Please design the fan wheel for a palm-sized robot vacuum. It draws air in from above through a filter and throws it into a scroll. We want about 0.9 l/s at 0.003 bar.

Heights are from the motor's mounting face, upward:
- Motor shaft: 2.0 mm, tip at 10.0, with a straight knurl of 2.18 from 4.5 to 8.5. It gives 0.6 mN·m at 10,000 rpm, anticlockwise seen from above.
- Two motor screw heads, 4 mm across, 8.5 mm from the axis, reach 3.1.
- Scroll: floor at 1.5, nearest wall 25.1 mm from the axis, roof at 13.5.
- A round inlet neck hangs from the roof to 12.3. It is 35.6 mm inside and 37.6 outside.

Air is dry and carries fine dust. We need 200,000 a year.

Pressure sets the diameter. At 46 mm the tips run at 24 m/s, and half of ρu² is about 350 Pa, a little over the 300 asked.

I mould it in PP, which is light; the spin stress, about ρu², is only 0.5 MPa. A full shroud over a full disc would trap the mould. So the disc stops at 37 mm and the shroud is a ring with a 38.6 mm bore. They don't overlap, and two plain mould halves meet on a cone between them. Fifteen blades, 1.1 mm thick, join the two and sweep back through 34° about the axis.

The shroud's top is at 12.9, so the neck dips 0.6 into it with 0.5 mm all round, which limits air running back to the inlet. The disc's underside is at 3.8, clear of the screw heads by 0.7. The 1.98 mm bore grips the knurl, and its blind end stops on the shaft's tip.

The model, in CadQuery:

```python
"""Impeller, upright. The motor's mounting face is at z = 29.0 (Z_SCROLL), so heights here are 29.0 more than from that face."""

import math
import cadquery as cq

RIB = 1.0
DRAFT = 1.0
LEAD = 0.3  # lead-in chamfers
MOTOR_PRESS_D = 1.98
Z_SCROLL = 29.0
IMPELLER_R, DISC_R, SHROUD_R, BLADE_R, BLADES, BLADE_T, BLADE_SWEEP = 23.0, 18.5, 19.3, 12.0, 15, 1.1, 34.0
Z_DISC, Z_SHROUD = 32.8, 41.9
CAN_SHAFT = 10.0
HUB_D = 4.4


def polar(r, degrees):
    return r * math.cos(math.radians(degrees)), r * math.sin(math.radians(degrees))


def turn(profile):
    """Revolves a profile of (radius, height) about the upright axis."""
    return cq.Workplane("XZ").polyline(profile).close().revolve(360, (0, 0), (0, 1))


def bore(d, z0, z1):
    """The tool for a hole from its mouth at z0, which has a lead-in, up to z1."""
    return turn([(0, z0), (d / 2 + LEAD, z0), (d / 2, z0 + LEAD), (d / 2, z1), (0, z1)])


def impeller_parting():
    """Inside this cone the blades stand on the disc; outside it they hang from the shroud."""
    return turn([(0, Z_DISC), (DISC_R, Z_DISC), (DISC_R, Z_DISC + RIB), (SHROUD_R, Z_SHROUD - RIB), (SHROUD_R + 0.1, Z_SHROUD + 1), (0, Z_SHROUD + 1)])


def make_impeller():
    blade = (  # it leans back against the turn
        cq.Workplane("XY")
        .moveTo(*polar(BLADE_R, 0))
        .threePointArc(polar((BLADE_R + IMPELLER_R) / 2 + 0.2, -BLADE_SWEEP / 2 + 2), polar(IMPELLER_R - 0.7, -BLADE_SWEEP))
        .offset2D(BLADE_T / 2)
        .extrude(Z_SHROUD - Z_DISC - 2 * RIB, taper=DRAFT)
    )
    inner = blade.translate((0, 0, Z_DISC + RIB)).intersect(impeller_parting())
    outer = blade.mirror("XY").translate((0, 0, Z_SHROUD - RIB)).cut(impeller_parting())

    blades = cq.Workplane("XY")
    for i in range(BLADES):
        for part in (inner, outer):
            blades.add(part.rotate((0, 0, 0), (0, 0, 1), i * 360 / BLADES))

    disc = turn([(0, Z_DISC), (DISC_R, Z_DISC), (DISC_R, Z_DISC + RIB), (HUB_D + 1, Z_DISC + RIB), (HUB_D / 2 + 0.2, Z_DISC + 2.2), (HUB_D / 2, Z_SHROUD - 1.5), (RIB, Z_SHROUD), (0, Z_SHROUD)])
    shroud = turn([(SHROUD_R, Z_SHROUD - RIB), (IMPELLER_R, Z_SHROUD - RIB), (IMPELLER_R - 0.05, Z_SHROUD), (SHROUD_R + 0.05, Z_SHROUD)])
    return disc.union(shroud).union(blades).cut(bore(MOTOR_PRESS_D, Z_DISC, Z_SCROLL + CAN_SHAFT))


result = make_impeller()
```
